Behind the robot's ducted propeller, four steering fins need an inner bearing point on the centreline, and the propeller's swirl should be taken out on the way. One part should do both. 20 a year, always wet.

Datums: the duct's axis and the plane of the fin axes. The duct's bore is 144 mm. It has holes for 2.9 mm tapping screws at 0°, 90°, 180° and 270°, 23 ahead of the plane; the screws reach 11 inside the bore.

The fins stand at 45° between those. Their 6 mm stocks end 12.5 from the axis, in flanged bushes of 9 by 4 with a flange of 12 by 1; the fins themselves begin at 18.8. Each fin pushes sideways with up to 35 N, about half of it here.

The propeller's boss is 38 across and ends 38 ahead. Its washer ends at 37, and its screw head, 7.6 across, at 34.8. Propeller torque is 2.4 N m.

Slanted vanes on a tapered body suit sintered PA12; only the bush seats are reamed. Nylon also needs no protection from the sea.

Four vanes, 22 long and 7 thick, run out to the duct with 0.15 mm to spare. Sintering can stray by about 0.3 %, or 0.2 mm at this radius, so a tip that binds is filed to the bore. They stand at the screw angles, between the fins, so neither blocks the other. Each is set 6° against the swirl, which by estimate returns about 1.7 of the 2.4 N m; a water test must confirm that. A screw enters each tip near its thickest point, with over 2 mm of nylon on either side.

The body is 36 across, close to the propeller's boss, and tapers to a blunt point 47 behind the plane, so the wash closes smoothly. It starts 1 mm behind the washer, and a recess of 18 by 5 clears the screw head.

The bush seats lie at a radius of 16.6. That puts the flanges at 17.6, 1.2 mm short of the fins.

The part in build123d (millimetres):

```python
"""Tail spider."""

from collections import namedtuple
from build123d import *

Turned = namedtuple("Turned", "outside inside grooves", defaults=((), ()))
Drilling = namedtuple("Drilling", "place d depth thread pitch sink flat reamed", defaults=(0, 0, 0, False, False))
PILOT = 2.3  # for 2.9 tapping screws in nylon


def radial(angle, y, r, side=0):
    """A place whose z points out of the hull."""
    return Rot(0, angle, 0) * Pos(side, y, r)


def drilled(places, d, depth, **more):
    return [Drilling(p, d, depth, **more) for p in places]


PLUS, CROSS = (0, 90, 180, 270), (45, 135, 225, 315)
LINK = 95
STRUT_Y = 2510
PROP_Y = STRUT_Y + 45
FIN_Y = STRUT_Y + LINK
BUSH_D = 9
BUSH_L = 4
BUSH_FLANGE = (12, 1)
HUB_L = 24
PROP_R = 70
DUCT_BORE = PROP_R + 2
VANE_Y = -23
VANE_FOIL = (-8, 14, 7)
SPIDER_R = 18
SPIDER_SEAT = 16.6
VANE_SET = 6
SPIDER_HOLES = drilled([radial(a, 0, SPIDER_SEAT) for a in CROSS], BUSH_D, BUSH_L + 1.5, reamed=True)
CUT = Mode.SUBTRACT


def contour(points):
    for a, b in zip(points, points[1:]):
        if len(b) > 2:
            RadiusArc(a[:2], b[:2], -b[2])
        else:
            Line(a[:2], b)


def half_section(shape, plane=Plane.XY):
    """The half section of a turned shape: on XY for pieces along the hull, on XZ for upright ones."""
    inside = shape.inside or [(0, shape.outside[0][1]), (0, shape.outside[-1][1])]
    with BuildSketch(plane) as half:
        with BuildLine():
            contour([inside[0], *shape.outside, inside[-1][:2]])
            contour(inside)
        make_face()
        for start, end, floor, top in shape.grooves:
            with Locations(((floor + top) / 2, (start + end) / 2)):
                Rectangle(abs(top - floor), end - start, mode=CUT)
    return half.sketch


def drill(holes):
    """Cuts holes into the piece that is being built; threads are plain, at their major diameter."""
    cutters = []
    for h in holes:
        r, core, lip = h.d / 2, (h.d - h.pitch) / 2, max(h.sink, h.d) / 2
        points = [(0, 0.4), (lip, 0.4)] + [(lip, 0), (r, r - lip)] * bool(h.sink) + [(r, -h.thread), (core, -h.thread)] * bool(h.thread)
        points += [(core, -h.depth), (0, -h.depth - (0 if h.flat else 0.6 * core))]
        cutters.append(h.place * Solid.revolve(Face(Wire.make_polygon([(x, 0, z) for x, z in points])), 360, Axis.Z))
    add(cutters, mode=CUT)


def foil(plane, lead, trail, thick):
    """A symmetric foil along y, thickest at a third of its chord."""
    side = [(0, lead), (0.66 * thick, lead), (0.65 * thick, lead + 0.4 * (trail - lead)), (0.3 * thick, trail - 0.05 * (trail - lead)), (max(0.5, 0.05 * thick), trail)]
    with BuildSketch(plane) as shape:
        with BuildLine():
            Bezier(*side)
            Line(side[-1], (-side[-1][0], trail))
            Bezier(*[(-x, y) for x, y in side[::-1]])
        make_face()
    return shape.sketch


front = PROP_Y + HUB_L / 2 + 2 - FIN_Y
with BuildPart() as spider:
    for a in PLUS:
        extrude(foil(Plane(radial(a, VANE_Y, 12) * Rot(0, 0, VANE_SET)), *VANE_FOIL), DUCT_BORE)
    Cylinder(DUCT_BORE - 0.15, 200, rotation=(90, 0, 45), mode=Mode.INTERSECT)
    cone = Turned([(SPIDER_R, front), (SPIDER_R, 8), (3, 46, 56)], [(9, front), (9, front + 5), (0, front + 5), (0, 47)])
    revolve(half_section(cone, Plane.XY.rotated((0, 20, 0))), Axis.Y)
    drill(drilled([radial(a, 0, SPIDER_R) for a in CROSS], BUSH_FLANGE[0] + 0.6, SPIDER_R - SPIDER_SEAT, flat=True) + drilled([radial(a, VANE_Y, DUCT_BORE) for a in PLUS], PILOT, 12.5))
    drill(SPIDER_HOLES)

result = spider.part
```
